At the front of a robot's wrist, a ring has to hold the shaft seal round the turning tool flange and close the reducer's room to IP67. Take the wrist body's front face as z = 0, outward positive. That face is a 136 mm round cut to 128 mm across four flats, with lugs round four M4 threads on a 140 mm circle at 45 degrees. Its bore is 116 mm. Inside, screw heads on a 106 mm circle end at z = -3. The flange is 100 mm in diameter up to z = 8, and the seal measures 100 × 114 × 4 mm. No load but the seal's press fit acts on it. The series is 2,000 a year.

The seal must run true to the flange, so the cap centres itself: a 115.9 mm spigot enters the 116 mm bore. It is only 2 mm deep, which keeps it 1 mm clear of the screw heads behind. The spigot doesn't seal: a closed bead of liquid gasket on the wrist's face, between the bore and the four screws, keeps water out of the joint.

With no load to carry, 7 mm of 6061 in front of the spigot is enough. It takes the 4 mm seal and leaves a shoulder behind it, 5 mm thick with the spigot, with a 102 mm hole that clears the flange by 1 mm all round. The plate is milled from the front for outline, seal seat and holes, then turned over for the spigot, and painted on the outside only. Seal seat, spigot and joint face are masked: the spigot has 0.05 mm of room a side, and a coat of paint is about 0.06 mm thick.

The outline repeats the wrist's face, lugs included, so no edge stands out to catch in a machine. The four M4 heads are sunk by 3.5 mm, half the thickness; they are 4 mm high, so 0.5 mm of each still stands out.

The part in build123d (millimetres):

```python
"""Wrist cap."""

import math
from collections import namedtuple
from functools import cache
from build123d import *

CENTRE = (0, 0)
LEAD = 0.5
PITCH = {3: 0.5, 4: 0.7, 5: 0.8, 6: 1, 8: 1.25, 10: 1.5, 12: 1.75, 16: 2}
CLEAR = {3: 3.4, 4: 4.5, 5: 5.5, 6: 6.6, 8: 9, 10: 11, 12: 13.5, 16: 18}


def polar(r, angle, centre=CENTRE):
    return (centre[0] + r * math.cos(math.radians(angle)), centre[1] + r * math.sin(math.radians(angle)))


def circle_of(d, angles, centre=CENTRE):
    return [polar(d / 2, a, centre) for a in angles]


def spaced(count, first=0):
    return tuple(first + 360 * k / count for k in range(count))


WAY = {"+X": (1, 0, 0), "-X": (-1, 0, 0), "+Y": (0, 1, 0), "-Y": (0, -1, 0), "+Z": (0, 0, 1), "-Z": (0, 0, -1)}
Flat = namedtuple("Flat", "name side level corners stock walled", defaults=(3, False))
Bore = namedtuple("Bore", "name side level centre d depth rough fit", defaults=(0, False))
Holes = namedtuple("Holes", "name side level points d depth kind through sink", defaults=("drill", False, None))


def drilled(name, side, level, points, m, depth, sink=None):
    return Holes(name, side, level, points, CLEAR[m], depth, "drill", True, sink)


def sign(side):
    return 1 if side[0] == "+" else -1


def level_plane(side, level):
    return {"X": Plane.YZ.offset(level), "Y": Plane.XZ.offset(-level), "Z": Plane.XY.offset(level)}[side[-1]]


def spot(side, level, point):
    return level_plane(side, level).from_local_coords(tuple(point[:2]))


def seat(side, level, point=CENTRE, turn=0):
    """A place on a face, with z pointing out of it."""
    return Plane(spot(side, level, point), (0, 1, 0) if side[1] == "X" else (1, 0, 0), WAY[side]).location * Rot(0, 0, turn)


def corner_arc(before, corner, after, r):
    """Start, middle and end of the arc that rounds a corner."""
    a, b = (before - corner).normalized(), (after - corner).normalized()
    half = math.radians(a.get_angle(b)) / 2
    return corner + a * (r / math.tan(half)), corner + (a + b).normalized() * (r / math.sin(half) - r), corner + b * (r / math.tan(half))


def outline(corners):
    """The face within corners (u, v) or (u, v, radius)."""
    points = [Vector(*c[:2]) for c in corners]
    arcs = [corner_arc(points[k - 1], points[k], points[(k + 1) % len(points)], c[2]) if len(c) > 2 and c[2] else (points[k],) for k, c in enumerate(corners)]
    edges = []
    for arc, following in zip(arcs, arcs[1:] + arcs[:1]):
        if len(arc) == 3:
            edges.append(Edge.make_three_point_arc(*arc))
        if (following[0] - arc[-1]).length > 1e-6:
            edges.append(Edge.make_line(arc[-1], following[0]))
    return Face(Wire(edges))


def disc(d, centre=CENTRE):
    return Face(Wire.make_circle(d / 2)).moved(Pos(*centre))


def slab(shape, axis, start, end, taper=0, edge=0):
    """Corners or a face, extruded along an axis, with draft and with the far edge rounded."""
    face = level_plane(axis, start) * (shape if isinstance(shape, Face) else outline(shape).clean())
    way = Vector(WAY["+" + axis]) * math.copysign(1, end - start)
    with BuildPart() as part:
        extrude(face, abs(end - start), dir=way)
        if taper:
            draft([f for f in part.faces() if abs(f.normal_at().dot(way)) < 0.5], Plane(face.center(), z_dir=way), taper)
        if edge:
            fillet(part.faces().sort_by(Axis((0, 0, 0), way))[-1].edges(), edge)
    return part.part


def turned(profile, axis="Z", centre=CENTRE):
    """A profile of (radius, level) or (radius, level, corner radius), revolved about an axis."""
    with BuildPart() as part:
        revolve(Plane.XZ * outline(profile), Axis.Z)
    return part.part if axis == "Z" and centre == CENTRE else seat("+" + axis, 0, centre, 200) * part.part


def drill_depth(holes):
    """How deep the full diameter of the drill goes."""
    return holes.depth + (0 if holes.through else {"tap": 2 * PITCH.get(holes.d, 1), "ream": 1, "drill": 0}[holes.kind])


def drill_size(holes):
    return {"tap": round(holes.d - PITCH.get(holes.d, 1) + 0.01, 1), "ream": holes.d - (0.2 if holes.d <= 13 else 0.25)}.get(holes.kind, holes.d)


def cutters(feature):
    """The solids that a machined feature takes away."""
    f = feature
    if isinstance(f, Flat):
        return [slab(f.corners, f.side[1], f.level, f.level + sign(f.side) * (f.stock + 0.5))]
    r = f.d / 2
    if isinstance(f, Bore):
        mouth = [(r, -LEAD), (r + LEAD, 0)] if f.fit else [(r, 0)]
        return [seat(f.side, f.level, f.centre) * turned([(0, 0), (0, -f.depth), (r, -f.depth), *mouth])]
    core, deep = drill_size(f) / 2, drill_depth(f)
    point = [(0, -deep)] if f.through else [(0, -deep - core * math.tan(math.radians(20))), (core, -deep), (core, -f.depth)][:3 if core < r else 1]
    mouth = [(r, -f.sink[1]), (f.sink[0] / 2, -f.sink[1]), (f.sink[0] / 2, 0)] if f.sink else [(r, 0)]
    hole = turned([(0, 0), *point, (r, -f.depth), *mouth])
    return [seat(f.side, f.level, p) * hole for p in f.points]


def machined(blank, features, cores=()):
    """A blank, less its cores and its machined features."""
    with BuildPart() as part:
        add(blank)
        for core in cores:
            add(core, mode=Mode.SUBTRACT)
        for kind in (Flat, Bore, Holes):
            if tools := [tool for feature in features if isinstance(feature, kind) for tool in cutters(feature)]:
                add(tools, mode=Mode.SUBTRACT)
    return part.part


HEAD_W = 128
HEAD_R = 68
CAP_T = 7
CAP_PCD = 140
HEAD_BORE = 116


def head_outline():
    """The wrist's face: a circle with four flats and four screw lugs."""
    with BuildSketch() as face:
        Circle(HEAD_R)
        Rectangle(HEAD_W, HEAD_W, mode=Mode.INTERSECT)
        with Locations(circle_of(CAP_PCD, spaced(4, 45))):
            Circle(7)
        fillet([v for v in face.vertices() if min(abs(v.X), abs(v.Y)) > 30], 6)
    return face.face()


FLANGE_SEAL, CAP_SPIGOT, CAP_SPIGOT_D, CAP_BORE = (100, 114, 4), 2, HEAD_BORE - 0.1, 102
CAP_CUTS = [
    Bore("seal seat", "+Z", CAP_T, CENTRE, FLANGE_SEAL[1], FLANGE_SEAL[2], CAP_BORE - 4, True),
    Bore("way for the flange", "+Z", CAP_T - FLANGE_SEAL[2], CENTRE, CAP_BORE, 6, CAP_BORE - 4),
    drilled("screws", "+Z", CAP_T, circle_of(CAP_PCD, spaced(4, 45)), 4, CAP_T, (8, 3.5)),
]


@cache
def make_wrist_cap():
    with BuildPart() as blank:
        extrude(head_outline(), CAP_T)
        extrude(disc(CAP_SPIGOT_D), -CAP_SPIGOT)
    return machined(blank.part, CAP_CUTS)


result = make_wrist_cap()
```
